Please design the rotating sleeve of a pick-up head, 300 a year. It turns a vacuum collet by ±180° and lets it slide up by 1.5 mm on touchdown.

Heights are from the collet's tip. Two ball bearings of 6 mm bore hold the sleeve, at 44 to 49 and 75 to 80, bonded in place. A timing pulley with a 6 mm D-bore, flat 0.5 mm deep, sits at 83.5 to 91.5 and brings 0.016 N m. The collet's shaft, 2.994 mm thick, slides inside. Below the sleeve it has a 4.6 mm shoulder that must meet the sleeve's foot, at 41, and pass on 20 N upwards. A spring 6.2 mm across presses on the same foot. Above the sleeve, at 92, a collar on the shaft has a dog 1.79 mm wide that reaches 2.6 mm down and has to be driven. The tip may wander by 0.01 mm at most.

Play at the tip decides this part. The sleeve guides the shaft over its whole 51 mm, and the tip hangs 41 mm below. With a 3 mm bore honed to leave 0.006 mm, the tip strays by 0.003 + 0.006 x 41 / 51 = 0.008 mm. A sleeve of 35 mm would use up the rest.

It is turned from 303 stainless. The outside is 5.98 mm, which leaves a film for the retaining compound in the bearings. At the foot a collar 8 mm across and 3 mm high bears against the lower bearing's inner ring, so the 20 N goes into the bearing and not into the glue. The shoulder's contact, from 3 to 4.6 mm, is 9.5 mm², or about 2 MPa. The spring finds its seat on the same face.

At the top, a slot 1.8 mm wide and 3 mm deep drives the dog with 0.01 mm of play. A flat on the opposite side takes the pulley, so the two cuts do not weaken the same wall.

CAD program (build123d, mm):

```python
"""Collet spindle."""

from build123d import *

HERE = Location()


def pair(apart, middle=0):
    return (middle - apart / 2, middle + apart / 2)


FLAT = 0.5
BOND_PLAY = 0.04
BOND_ARM_Z = (44, 81)
COLLET_BEARING = (6, 13, 5)
SPINDLE_Z = (41, 92)
SPINDLE_BORE = 3
DOG_W = 1.8


def span(size):
    return pair(size) if isinstance(size, (int, float)) else tuple(sorted(size))


def block(x, y, z, r=0, along=Axis.Z, mode=Mode.ADD):
    """A box, with radius r on the edges along one axis."""
    (x0, x1), (y0, y1), (z0, z1) = span(x), span(y), span(z)
    box = Solid.make_box(x1 - x0, y1 - y0, z1 - z0, Plane((x0, y0, z0)))
    add(box.fillet(r, box.edges().filter_by(along)) if r else box, mode=mode)


def pocket(x, y, z, r=0, along=Axis.Z):
    block(x, y, z, r, along, Mode.SUBTRACT)


def outline(points):
    """A sketch through (u, v) or (u, v, corner radius)."""
    with BuildSketch() as sketch:
        with BuildLine():
            Polyline(*(point[:2] for point in points), close=True)
        make_face()
        for u, v, r in (point for point in points if len(point) == 3):
            fillet(sketch.vertices().sort_by_distance((u, v, 0))[0], r)
    return sketch.sketch


def turned(points, at=HERE, mode=Mode.ADD):
    """A profile of (diameter, z) or (diameter, z, corner radius), revolved about the z axis of at."""
    profile = at * (Plane.XZ * outline([(d / 2, *rest) for d, *rest in points]))
    revolve(profile, Axis(at.position, Plane(at).z_dir), mode=mode)


(foot, top), d = SPINDLE_Z, COLLET_BEARING[0] - BOND_PLAY / 2
with BuildPart() as spindle:
    turned([(SPINDLE_BORE, foot), (8, foot), (8, BOND_ARM_Z[0]), (d, BOND_ARM_Z[0]), (d, top), (SPINDLE_BORE, top)])
    pocket((0, 4), DOG_W, (top - 3, top))  # drives the collar's dog
    pocket((-d, FLAT - COLLET_BEARING[0] / 2), d, (BOND_ARM_Z[1] + 2, top))  # for the pulley

result = spindle.part
```
